A conveyor drum motor hangs from this standing shaft at its cable end, and the cable comes out through it. Zero is the drum's end face.

Outward, a cap bored 16 mm grips the shaft up to 16 mm out. An M8 set screw 9 mm out stops it turning. The bracket's 1,000 N acts 13 mm out.

Inward come an oil seal 17 x 35 x 7 (2.5 to 9.5 mm) and a 6003 bearing with a 17 mm bore (12 to 22 mm), which must fix the shaft lengthwise. The motor's aluminium shield has a 17 mm bore from 44.1 to 68.4 mm. A jam twists the joint with 1.1 Nm, and it warms by 60 K.

The 7 mm cable enters at the outer end in a rubber sleeve, 9.4 mm across and 12 mm long. Its six cores leave sideways between bearing and shield, through a bush for an 8 mm hole. Oil must stay in, and no pull may reach the cores. 20,000 a year.

Bending is greatest at the bearing: 1,000 N x 30 mm = 30,000 Nmm. With an 8 mm bore, a 17 mm journal has a section modulus of 459 mm³, so it sees 65 MPa. That is steady, because the shaft stands still, and modest for C45. The shaft is turned from bar; the seal's track is hardened, and tip and journal are ground.

The bore is blind. Epoxy poured round the cable and cores stays in it, anchors them and blocks the oil. The bore ends before the shield's seat, which stays solid. A 9 mm pocket squeezes the rubber sleeve.

The tip is 15.95 mm, about 1 mm thinner than the seal's track, so the lip passes clear of the screw's flat. A 20 mm collar and a circlip groove hold the bearing between them.

The inner end is knurled and 0.04 mm tight in the shield. Over 60 K the aluminium opens by only 17 x 60 x 0.000011 = 0.011 mm.

CAD program (FreeCAD, mm):

```python
"""Cable shaft. Its inner end is knurled behind a smooth pilot, to hold in the warm aluminium of the rear shield."""

from math import radians, tan
import FreeCAD as App
import Part
from FreeCAD import Vector

SHELL_L = 340
COLLAR = 11
RECESS = 2.5
JOURNAL = 17
BEARING_W = 10
BEARING_AT = 12
BEARING_SPAN = 50
SLIP = 0.01
LEAD_L = 1.5
CLIP_GROOVE = 16.2
CLIP_T = 1
CLIP_PLAY = 0.1
PIPE_D, PIPE_BORE, PIPE_PRESS, FLAT_W, FLAT_DEEP = 20, 8, 0.04, 8, 0.5  # cable shaft
GROMMET_D = 9
GROMMET_L = 12
SET_AT = 9
CAP_BORE = 16
CAP_PLAY = 0.05
OPEN_END = 16
PLANET_W = 8
SECOND_W = 12
LAST_W = 24
PLANET_HUB = 10
RUN, GAP, RING_FLOAT = 0.2, 1.5, 0.8  # play where pieces run on each other, where they pass, and along the stack of rings
WALL = 3
CARRIER_H = 11
FIXED_T = 4
NOSE_BEARING_W = 14
NOSE_FLOAT = 2
COVER_WEB = 3.5
STACK = 60
SHIELD_H = 30
NOSE_STEP = 1.5
BOSS_L = 22
FACE = SHELL_L / 2 + COLLAR
JOURNAL_R, TIP_R = (JOURNAL - SLIP) / 2, (CAP_BORE - CAP_PLAY) / 2
SHOULDER_AT, BEARING_2_AT = BEARING_AT + BEARING_W, BEARING_AT + BEARING_SPAN
GEAR_HUB = BEARING_2_AT + BEARING_W + 1
FIXED_AT = GEAR_HUB + 2 + FIXED_T + GAP
RING_AT = FIXED_AT + RUN
HUB_OUT = (PLANET_HUB - PLANET_W) / 2
RING_3 = RING_AT - FACE
RING_2 = RING_3 + LAST_W
RING_1 = RING_2 + GAP + CARRIER_H + RUN + SECOND_W
RING_END = RING_1 + GAP + CARRIER_H + RUN + HUB_OUT + PLANET_W
COVER = RING_END + RING_FLOAT
NOSE = COVER + COVER_WEB + WALL
FRONT = NOSE + NOSE_BEARING_W + NOSE_FLOAT + NOSE_STEP + SHIELD_H
REAR = FRONT + STACK
PIPE_END = FACE - REAR - SHIELD_H
EXIT_AT = PIPE_END - BOSS_L - PIPE_BORE
GROMMET_AT = GROMMET_L - OPEN_END


def revolved(*corners):
    """A solid about z, from its section's corners: (r, z)."""
    points = [Vector(r, 0, z) for r, z in corners]
    section = Part.Face(Part.makePolygon(points + points[:1]))
    return section.revolve(Vector(0, 0, 0), Vector(0, 0, 1), 360)


def clip_groove(at):
    return [(JOURNAL_R, at), (CLIP_GROOVE / 2, at), (CLIP_GROOVE / 2, at + CLIP_T + CLIP_PLAY), (JOURNAL_R, at + CLIP_T + CLIP_PLAY)]


def shaft_end(end):
    """Corners of a fixed shaft, from its outer end to the circlip groove. The tip is thinner than the seal's track, and takes the sleeve that seal and circlip slide over."""
    return [(TIP_R - 0.5, -end), (TIP_R, 0.5 - end), (TIP_R, RECESS - LEAD_L), (JOURNAL_R, RECESS), *clip_groove(BEARING_AT - CLIP_T - CLIP_PLAY)]


def cable_bore():
    """Corners of the cable shaft's blind bore, from the drill's point to the grommet's pocket."""
    r, end = PIPE_BORE / 2, EXIT_AT + PIPE_BORE / 2 + 1
    return [(0, end + r * tan(radians(20))), (r, end), (r, GROMMET_AT), (GROMMET_D / 2, GROMMET_AT), (GROMMET_D / 2, -OPEN_END)]


boss, seat = PIPE_END - BOSS_L, (JOURNAL + PIPE_PRESS) / 2
shaft = revolved(*shaft_end(OPEN_END), (JOURNAL_R, SHOULDER_AT), (PIPE_D / 2, SHOULDER_AT), (PIPE_D / 2, boss), (seat, boss), (seat, PIPE_END - 1.5),
                 (seat - 0.5, PIPE_END), (0, PIPE_END), *cable_bore())

# flat for the set screw
flat = Part.makeBox(2, JOURNAL, FLAT_W, Vector(FLAT_DEEP - TIP_R - 2, -JOURNAL / 2, -SET_AT - FLAT_W / 2))
shaft = shaft.cut(flat)

# the cores leave here
cable_exit = Part.makeCylinder(PIPE_BORE / 2, PIPE_D)
cable_exit.Placement = App.Placement(Vector(0, 0, EXIT_AT), App.Rotation(Vector(0, 1, 0), Vector(0, 0, -1), Vector(-1, 0, 0)))
shaft = shaft.cut(cable_exit)

result = shaft
Part.show(result)
```
